- Platform for a rover's sensor head, guard and controls, between two upright plates.
- Datum: on its top face, midway between the uprights, 119 mm aft of its front edge and 196 mm ahead of its back edge; y aft, z up.
- Uprights: outer faces x ±252, M6 threads at z −35, y −99, −29, 57, 176. Two 6 mm dowels stick out 7 mm at z −54, y −80 and 150; it drops onto them.
- Sensor box: M6 at (±70, ±44), 5 mm dowels at (−70, 12) and (70, 20), 32 mm cable hole at (0, 62).
- Guard feet: M5 at x ±107 and ±120, y −110 and 138.
- Stop box: M5 at (−228, −49), (−188, −9). Reset box: M5 at (172, 66), (238, 66). Cable holes, 14 mm: (−208, −29), (205, 66), (116, −84).
- Antennas: M8 at (160, 100), (−100, 160). Brackets: M5 at x ±160 and ±232, y −104.
- Load: 12 kg in the middle, 5 g shocks. Wet. Three a year.

The span between the uprights is the first check on the thickness. 12 kg at 5 g over 506 mm makes 75 N m. Through the 32 mm cable hole, 283 mm of 6 mm sheet is left, which gives 44 MPa. The same 6 mm takes M5 threads, so guard, reset box and brackets screw in without nuts.

It is 5052, laser-cut, with a 60 mm flange folded down at each side. The flanges stand 1 mm off the uprights, and shims at the bolts take up what welding and folding leave.

Open notches in the flanges let the deck drop onto the dowels and rest there while it is bolted. One pair is 6.3 mm wide and places it fore and aft; the other is 8 mm and only carries. Holes close to the bends would stretch in folding, so they and the dowel holes are drilled afterwards.

The model, in FreeCAD:

```python
"""Deck."""

import FreeCAD as App
import Part
from FreeCAD import Vector

SIDES = (1, -1)
CLEAR = {3: 3.4, 4: 4.5, 5: 5.5, 6: 6.6, 8: 9, 10: 11}


def grid(us, vs):
    return [(u, v) for u in us for v in vs]


def pm(size, middle=0):
    return (middle - size, middle + size)


TUB_X = 244
DECK_FRONT, DECK_BACK, DECK_T, DECK_R, DECK_FLANGE = -119, 196, 6, 9, 60
CHEEK_T = 8
CHEEK_X = TUB_X + CHEEK_T
SHIM = (24, 24, 1)  # picked at each bolt to fill the gap between cheek and deck
DECK_INSIDE = CHEEK_X + SHIM[2]
DECK_X = DECK_INSIDE + DECK_T
DECK_BOLTS, LAMP_BOLTS = grid((-99, 176), (-35,)), grid((-29, 57), (-35,))
DECK_PINS, DECK_PIN, DECK_NOTCHES = grid((-80, 150), (-54,)), (6, 14), (6.3, 8)  # the deck rests on them, and the narrow notch places it
ANGLE = (96, 25)
ANGLE_X = 196
ANGLE_SCREWS = pm(36)
STOP_AT = (-208, -29)
STOP_SCREWS = ((-20, -20), (20, 20))
START_AT = (205, 66)
ANTENNA_AT = (160, 100)
STOP_ANTENNA_AT = (-100, 160)
BOX_CABLES = (0, 62)
TOP_CABLES = (116, -84)
GROMMET_D = 14
BOX_GROMMET_D = 32
DECK_CABLES = (STOP_AT, START_AT, TOP_CABLES)
GUARD_X = 138
GUARD_Y = 14
GUARD_HALF = 124
FOOT_SCREWS = (-31, -18)
BASE_BOLTS, BASE_DOWELS, DOWEL_HOLE = grid(pm(70), pm(44)), ((-70, 12), (70, 20)), 5.1
EAR_L = 16
START_BOX = (50, 44, 22)


def on_x(x, points, way=1):
    """Places on a face across x, their z pointing out of it."""
    return [(Vector(x, y, z), Vector(way, 0, 0)) for y, z in points]


def on_z(z, points):
    return [(Vector(x, y, z), Vector(0, 0, 1)) for x, y in points]


def moved(points, by):
    return [(u + by[0], v + by[1]) for u, v in points]


def holes(places, d, depth):
    return [Part.makeCylinder(d / 2, depth, point, out * -1) for point, out in places]


def plate(corners, run):
    """A prism along run from corners (x, y, z), or (x, y, z, radius) where one is rounded."""
    points = [Vector(*corner[:3]) for corner in corners]
    prism = Part.Face(Part.makePolygon(points + points[:1])).extrude(run)
    for point, corner in zip(points, corners):
        if len(corner) == 4:
            middle = point + run * 0.5
            edges = [e for e in prism.Edges if e.CenterOfMass.distanceToPoint(middle) < 0.001]
            prism = prism.makeFillet(corner[3], edges)
    return prism


def ears(unit, at=(0, 0)):
    return grid(pm((unit[0] + EAR_L) / 2, at[0]), (at[1],))


FOOT_HOLES = [(s * (GUARD_X + x), y) for s in SIDES for y in pm(GUARD_HALF, GUARD_Y) for x in FOOT_SCREWS]
ANGLE_Y = DECK_FRONT + ANGLE[1] * 0.6
ANGLE_HOLES = [(s * ANGLE_X + x, ANGLE_Y) for s in SIDES for x in ANGLE_SCREWS]
DECK_TAPS = on_z(0, FOOT_HOLES + ANGLE_HOLES + ears(START_BOX, START_AT))
DECK_FLANGE_HOLES = [place for s in SIDES for place in on_x(s * DECK_X, DECK_BOLTS + LAMP_BOLTS, s)]

bend = DECK_R + DECK_T
profile = [(-DECK_X, -DECK_FLANGE), (-DECK_X, 0, bend), (DECK_X, 0, bend), (DECK_X, -DECK_FLANGE), (DECK_INSIDE, -DECK_FLANGE),
           (DECK_INSIDE, -DECK_T, DECK_R), (-DECK_INSIDE, -DECK_T, DECK_R), (-DECK_INSIDE, -DECK_FLANGE)]
deck = plate([(x, DECK_BACK, *rest) for x, *rest in profile], Vector(0, DECK_FRONT - DECK_BACK, 0))

cuts = []
for (y, z), width in zip(DECK_PINS, DECK_NOTCHES):
    half = [(width / 2 + 3, -DECK_FLANGE), (width / 2, z - 2), (width / 2, z + DECK_PIN[0] / 2, 1)]
    cuts.append(plate([(-DECK_X, y + s * u, *rest) for s in SIDES for u, *rest in half[::s]], Vector(2 * DECK_X, 0, 0)))
cuts += holes(DECK_FLANGE_HOLES + on_z(0, BASE_BOLTS), CLEAR[6], DECK_T)
cuts += holes(on_z(0, BASE_DOWELS), DOWEL_HOLE, DECK_T)
cuts += holes(on_z(0, moved(STOP_SCREWS, STOP_AT)), CLEAR[5], DECK_T)
cuts += holes(on_z(0, DECK_CABLES), GROMMET_D, DECK_T)
cuts += holes(on_z(0, [BOX_CABLES]), BOX_GROMMET_D, DECK_T)
cuts += holes(on_z(0, [ANTENNA_AT, STOP_ANTENNA_AT]), CLEAR[8], DECK_T)
cuts += holes(DECK_TAPS, 5, DECK_T)

result = deck.cut(cuts)
Part.show(result)
```
